We need the upper plate of a six-arm drone's centre frame, 100 a year. It ties the arms together and carries the cover. The datum is the machine's centre, with arm 1 along +x and an arm every 60 degrees.

- Each arm root has four M4 bosses, 100 and 146 mm out and 22 mm to either side. A matching plate lies 48 mm below.
- Midway between arms stand 1.52 mm panels, their inner faces at 151.5 mm. Each has two tabs, 17 mm wide, 34 mm either side of its middle.
- The cover takes six M3 screws at radius 157 mm, midway between arms. Its skirt is 163 mm from the centre at the sides and 173 mm at the corners, which face the arms.
- A compass stands on two M3 posts at x = ±14, y = 104 mm.

Electronics below, within radius 75 mm, must stay reachable by hand. Each rotor lifts up to 144 N at radius 800 mm. Expect damp and dust.

The plate works in its own plane. One rotor's moment about its four bosses is 144 N x 677 mm = 97 N m. Over the 50 mm between the plates that is about 2 kN, or 490 N a screw. In 1.9 mm sheet the bearing pressure is 490 / (4 x 1.9) = 64 MPa, which 6061-T6 carries easily.

All features are flat cut-outs, so the plate is laser cut in one pass. The outline is a hexagon 162 mm to its sides, with corners cut at 172 mm, which leaves 1 mm inside the cover's skirt.

For access I open a 176 mm hatch. A larger one would eat into the load path; this one leaves 12 mm of metal to the nearest screw hole. The panel slots are 1.8 x 17.3 mm, so the tabs drop in freely. The cover's six holes are 4.8 mm, for press-in threaded bushes, because the sheet is too thin for a lasting M3 thread.

The model, in CadQuery:

```python
"""Top plate."""

import math
import cadquery as cq

ARMS = 6
CLEAR_M3 = 3.4
CLEAR_M4 = 4.5
PLATE_T = 1.9
PLATE_FLAT, PLATE_CORNER, PLATE_R = 162, 172, 12
HATCH_D = 176
PANEL_R = 151.5
PANEL_T = 1.52
TAB_AT = 34
TAB_W = 17
SLOT_W = 1.8
CANOPY_SCREW_R = 157
CANOPY_NUT_D = 4.8
POST_X = (100, 146)
POST_Y = 22
POSTS = [(x, y) for x in POST_X for y in (-POST_Y, POST_Y)]
MAST_Y = 104
MAST_HALF = 14
MASTS = [(-MAST_HALF, MAST_Y), (MAST_HALF, MAST_Y)]


def round_arms(points, first=0):
    """The points of one arm, or of one side of the frame, for all six."""
    turns = [math.radians(first + 360 / ARMS * k) for k in range(ARMS)]
    return [
        (x * math.cos(a) - y * math.sin(a), x * math.sin(a) + y * math.cos(a))
        for a in turns
        for x, y in points
    ]


def hexagon(flat, corner, radius, thickness):
    """The body: a hexagon with its corners cut square to the arms."""
    half = (flat / math.cos(math.pi / ARMS) - corner) * math.tan(2 * math.pi / ARMS)
    return (
        cq.Workplane("XY")
        .polyline(round_arms([(corner, -half), (corner, half)]))
        .close()
        .extrude(thickness)
        .edges("|Z")
        .fillet(radius)
    )


CANOPY_SCREWS = round_arms([(CANOPY_SCREW_R, 0)], 30)
TOP_HOLES = {CLEAR_M4: round_arms(POSTS), CANOPY_NUT_D: CANOPY_SCREWS, CLEAR_M3: MASTS}


def tab_slots():
    """The two slots of one side, on +x."""
    slot_r = PANEL_R + PANEL_T / 2
    return (
        cq.Workplane("XY")
        .pushPoints([(slot_r, TAB_AT), (slot_r, -TAB_AT)])
        .rect(SLOT_W, TAB_W + 0.3)
        .extrude(PLATE_T)
    )


plate = hexagon(PLATE_FLAT, PLATE_CORNER, PLATE_R, PLATE_T)

slots = tab_slots()
for k in range(ARMS):
    plate = plate.cut(slots.rotate((0, 0, 0), (0, 0, 1), 30 + 360 / ARMS * k))

plate = plate.faces(">Z").workplane(origin=(0, 0, 0)).hole(HATCH_D)

for d, places in TOP_HOLES.items():
    plate = plate.faces(">Z").workplane(origin=(0, 0, 0)).pushPoints(places).hole(d)

result = plate
```
